- Front half of a microscope's beam splitter housing. A matching rear half meets it at the plane through both beam axes.
- Datum: the point where the vertical and the left-right beam cross; y points to the rear, so this half lies at negative y.
- Both beams are 16 mm in diameter and open at all four ends.
- The splitter is a glass plate, 25 × 25 × 1 mm, at 45° to both beams, and turns light from below towards +x. It is centred on the datum and shared by the halves, and glued into the rear one.
- End caps, 30 mm square, sit at z ±25.5. Their 2.2 mm screws are at x ±11.5, y −11.5 and reach 4.4 mm in.
- A camera flange sits on the side at x 15. Its 2.2 mm screws are at z ±16.5, y −12.5 and reach 6.5 mm in. The other side should match.
- The camera pulls with about 0.05 N m.
- 30 a year.

Glass at 45° cannot be pushed into a closed block, but it drops into a split one. This half is 30 × 15 × 51 mm in PETG, printed on its outer face. The two half-round beam channels and the slot then open upwards and need no support.

A 16 mm beam covers 16 / cos 45° = 22.6 mm of the tilted plate, so 25 mm glass leaves a margin. The slot is 25.3 mm long and 1.3 mm wide, as a printed slot needs play, and it ends 2.35 mm inside the front face.

The screws cut their own threads in 1.9 mm pilot holes. Those from the ends are 6 mm deep and those from the sides 7.5 mm, and 2 mm of plastic stays between them where they come closest. Caps and flange span both halves and so hold the housing together.

The part in build123d (millimetres):

```python
"""Housing front. Half of the beam splitter's housing, with four ports and the glass's slot."""

from build123d import *

DOWN = (Align.CENTER, Align.CENTER, Align.MAX)
CUT = Mode.SUBTRACT
PRINT_PLAY = 0.3
PILOT = {2.2: 1.9, 2.9: 2.5}  # pilot holes for thread-forming screws
HEAD_W = 30
HOUSING_H = 51
BEAM_D = 16
CAP_SCREWS = 23
PORT_SCREWS = (25, 33)
SPLITTER, SPLITTER_T = 25, 1


def square(a, b=None):
    """The corners of a pattern a by b."""
    return [(i * a / 2, j * (b or a) / 2) for i in (-1, 1) for j in (-1, 1)]


def facing(at, way):
    """A place whose z points the given way."""
    return Location(Plane(at, z_dir=way))


with BuildPart() as p:
    Box(HEAD_W, HEAD_W / 2, HOUSING_H, align=(Align.CENTER, Align.MAX, Align.CENTER))
    chamfer(p.edges().filter_by(Axis.Z), 0.3)
    Cylinder(BEAM_D / 2, HOUSING_H, mode=CUT)
    Cylinder(BEAM_D / 2, HEAD_W, rotation=(0, 90, 0), mode=CUT)
    Box(SPLITTER + PRINT_PLAY, SPLITTER + PRINT_PLAY, SPLITTER_T + PRINT_PLAY, rotation=(0, -45, 0), mode=CUT)
    with Locations(*[facing((x, -CAP_SCREWS / 2, z), (0, 0, z)) for x, z in square(CAP_SCREWS, HOUSING_H)]):
        Cylinder(PILOT[2.2] / 2, 6, align=DOWN, mode=CUT)
    with Locations(*[facing((x, -PORT_SCREWS[0] / 2, z), (x, 0, 0)) for x, z in square(HEAD_W, PORT_SCREWS[1])]):
        Cylinder(PILOT[2.2] / 2, 7.5, align=DOWN, mode=CUT)

result = p.part
```
